- Holds up the part of a tile that hangs over the back of a saw table. No prop stands under it.
- Datum: the table's top surface, and the outer face of a steel mounting plate on the table's side.
- The arm's top lies level with the table.
- The plate offers the arm a face 50 mm wide and 40 mm high, its top edge level with the table. It has two holes for M6 screws, 34 mm apart, 20 mm below the top.
- A flat cap with the same two holes closes the outer end.
- Tiles need support to at least 350 mm from the plate.
- Load: 100 N down at the tip.
- Wet, gritty, knocked about; the machine is carried by hand, so mass counts.
- 4,000 a year.

A tip load of 100 N on a 400 mm arm bends its root with 40 N m. A hollow 6063 extrusion, 50 x 40 mm with 1.6 mm walls, has a section modulus of about 4,000 mm³. That gives 10 MPa, and the arm itself sags about 0.4 mm, so thicker walls would only add mass.

The section matches the mounting plate, which bears on the whole end. Two screw ports run through the profile, 17 mm to each side of the middle. They are tapped M6, 18 mm deep, at both ends, so plate and cap need no welding or brackets. The moment turns about the lower edge, 20 mm under the screws, and pulls each with about 1 kN.

Slots 8.4 mm wide run along top and bottom and take M8 slot nuts. The bar is sawn to length, tapped in a jig and anodised against the slurry.

The model, in build123d:

```python
"""Rear arm, drawn on end: z runs outward from the mounting plate's face, y points up, and the table's top lies in y = 20."""

from functools import cache
from build123d import *

Z = Vector(0, 0, 1)
BOTH = (-1, 1)
CORE = {3: 2.5, 4: 3.3, 5: 4.2, 6: 5, 8: 6.8, 12: 10.2}
WALL = 1.6
SLOT_MOUTH, SLOT_LIP, SLOT_ROOM, SLOT_DEPTH = 8.4, 2, 14, 10
BAR_W, BAR_H = 50, 40
BAR_PORT = 17
PORT_DEPTH = 18
REAR_ARM_L = 400


def place(at, z=Z, x=None):
    return Location(Plane(origin=at, x_dir=x, z_dir=z))


def outline(*corners):
    """A polygon whose corners (x, y, radius) are rounded."""
    area = sum(a[0] * b[1] - a[1] * b[0] for a, b in zip(corners, corners[1:] + corners[:1]))
    with BuildSketch() as sketch:
        Polygon(*[c[:2] for c in (corners if area > 0 else corners[::-1])], align=None)
        for x, y, radius in (c for c in corners if len(c) == 3):
            fillet(sketch.vertices().sort_by_distance((x, y, 0))[0], radius)
    return sketch.sketch


def oblong(x0, x1, y0, y1, radius=None):
    return outline(*[(x, y, radius) if radius else (x, y) for x, y in ((x0, y0), (x1, y0), (x1, y1), (x0, y1))])


def slotted_section(w, h, slots, ports, core):
    """A hollow extrusion. Slots (x, y, angle) open along their angle; ports (x, y, angle, web) hang on a web that way."""
    with BuildSketch() as sketch:
        RectangleRounded(w, h, 1.5)
        RectangleRounded(w - 2 * WALL, h - 2 * WALL, 0.5, mode=Mode.SUBTRACT)
        for x, y, angle, web in ports:
            with Locations(Location((x, y), angle)):
                Circle(core / 2 + 2.4)
                Rectangle(web, 2.4, align=(Align.MIN, Align.CENTER))
                Circle(core / 2, mode=Mode.SUBTRACT)
                Rectangle(core / 2 + 2.5, 0.6 * core, align=(Align.MAX, Align.CENTER), mode=Mode.SUBTRACT)
        for x, y, angle in slots:
            mouth = Location((x, y), angle)
            add(mouth * oblong(-SLOT_DEPTH - WALL, 0, -SLOT_ROOM / 2 - WALL, SLOT_ROOM / 2 + WALL))
            add(mouth * oblong(-SLOT_DEPTH, -SLOT_LIP, -SLOT_ROOM / 2, SLOT_ROOM / 2, 0.4), mode=Mode.SUBTRACT)
            add(mouth * oblong(-SLOT_DEPTH / 2, 1, -SLOT_MOUTH / 2, SLOT_MOUTH / 2), mode=Mode.SUBTRACT)
    return sketch.sketch


@cache
def bar_section():
    return slotted_section(BAR_W, BAR_H, [(0, side * BAR_H / 2, side * 90) for side in BOTH], [(BAR_PORT, 0, 0, 7), (-BAR_PORT, 0, 180, 7)], CORE[6])


length = REAR_ARM_L

with BuildPart() as part:
    extrude(bar_section(), length)
    with Locations([place((side * BAR_PORT, 0, z), way) for side in BOTH for z, way in ((0, -Z), (length, Z))]):
        Hole(3, PORT_DEPTH)

result = part.part
```
